A mobile robot's drive wheels look out through openings in its painted side panels. Design the surround for one opening; 200 a year.

Heights are from the floor. The panel is 1.5 mm steel. Its opening is a half circle of 97 mm radius about a centre at 98 mm, with straight sides down to the panel's lower edge at 30 mm. The 180 mm wheel turns about 90 mm height and moves up and down by 7 mm. Its outer face stands 8 mm proud of the panel.

The robot drives between cart legs and may brush one. The leg should then slide along the surround and not catch the turning tyre or the sheet's cut edge. The surround has to come off from outside when it is worn.

The tyre stands 8 mm out, so the surround is 8 mm thick and ends level with it. A leg that lies against it passes the tyre's edge. A square outer edge would be an upright step of 8 mm: a leg that slides along the panel would run straight into it and catch. So the outer edge has a bevel 12 mm wide and 7 mm deep, about 30°, routed after the laser cut, which leaves 1 mm upright. The weak spots are this last 1 mm and the screws' domed heads, 2.2 mm proud. Whether a leg still catches on either is to be tested. Acetal suits this: it slides well on steel, does not scratch paint badly and needs no coating.

It is laser-cut from black sheet as an arch 25 mm wide, which holds the bevel beside the screws. The inner edge repeats the panel's opening at 97 mm radius, so the wheel keeps its room through its whole movement; the outer edge has 122 mm. The legs run down to 30 mm, level with the panel.

Seven 4.5 mm holes for M4 screws lie 8.5 mm from the inner edge, five round the arch at 45° steps and one near each foot at 44 mm height, so the ends cannot be pulled away. The screws' 7.6 mm heads end 12.3 mm from that edge, and the bevel starts at 13 mm; on the middle of the band they would overhang it. The screws go in from outside, into self-clinching nuts pressed into the back of the panel, as its 1.5 mm sheet is too thin for a thread.

The model, in build123d:

```python
"""Wheel trim, drawn lying on its back: y is the height above the floor (the names in _Z), x = 0 the middle of the opening, z = 0 the face against the panel."""

from build123d import *

SIDES = (-1, 1)
CLEAR = {3: 3.4, 4: 4.5, 5: 5.5, 6: 6.6, 8: 9, 10: 11, 12: 13}  # clearance holes, ISO 273
SKIRT_Z = 30
ARCH_Z, ARCH_R, TRIM_R, TRIM_T, TRIM_LOW_Z = 98, 97, 122, 8, 44
TRIM_BEVEL = (12, 7)  # width and depth; a cart's leg slides up it


def holes(d, points, on=Location(), deep=None):
    """Drills the piece in hand: right through, or only so deep under the face."""
    with Locations(*[on * Pos(*point) for point in points]):
        Cylinder(d / 2, 2 * (deep or 60), mode=Mode.SUBTRACT)


TRIM_MID = ARCH_R + 8.5  # the middle of the screws' row, which keeps their heads off the bevel
TRIM_SCREWS = [(x, ARCH_Z + y) for x, y in (polar(TRIM_MID, angle) for angle in range(0, 181, 45))] + [(side * TRIM_MID, TRIM_LOW_Z) for side in SIDES]


def arch(radius):
    """The wheel opening and its trim: a half circle on straight legs that end at the skirt."""
    with BuildSketch() as opening:
        with Locations((0, ARCH_Z)):
            Circle(radius)
            Rectangle(2 * radius, radius, align=(Align.CENTER, Align.MAX))
        Rectangle(2 * radius, 2 * SKIRT_Z, mode=Mode.SUBTRACT)
    return opening.sketch


with BuildPart() as trim:
    extrude(arch(TRIM_R), amount=TRIM_T)
    front = trim.faces().sort_by(Axis.Z)[-1]
    chamfer(front.edges().sort_by(Axis.Y)[1:], *TRIM_BEVEL, reference=front)  # the whole outer edge, but not the feet
    extrude(arch(ARCH_R), amount=TRIM_T, mode=Mode.SUBTRACT)
    holes(CLEAR[4], TRIM_SCREWS)

result = trim.part
```
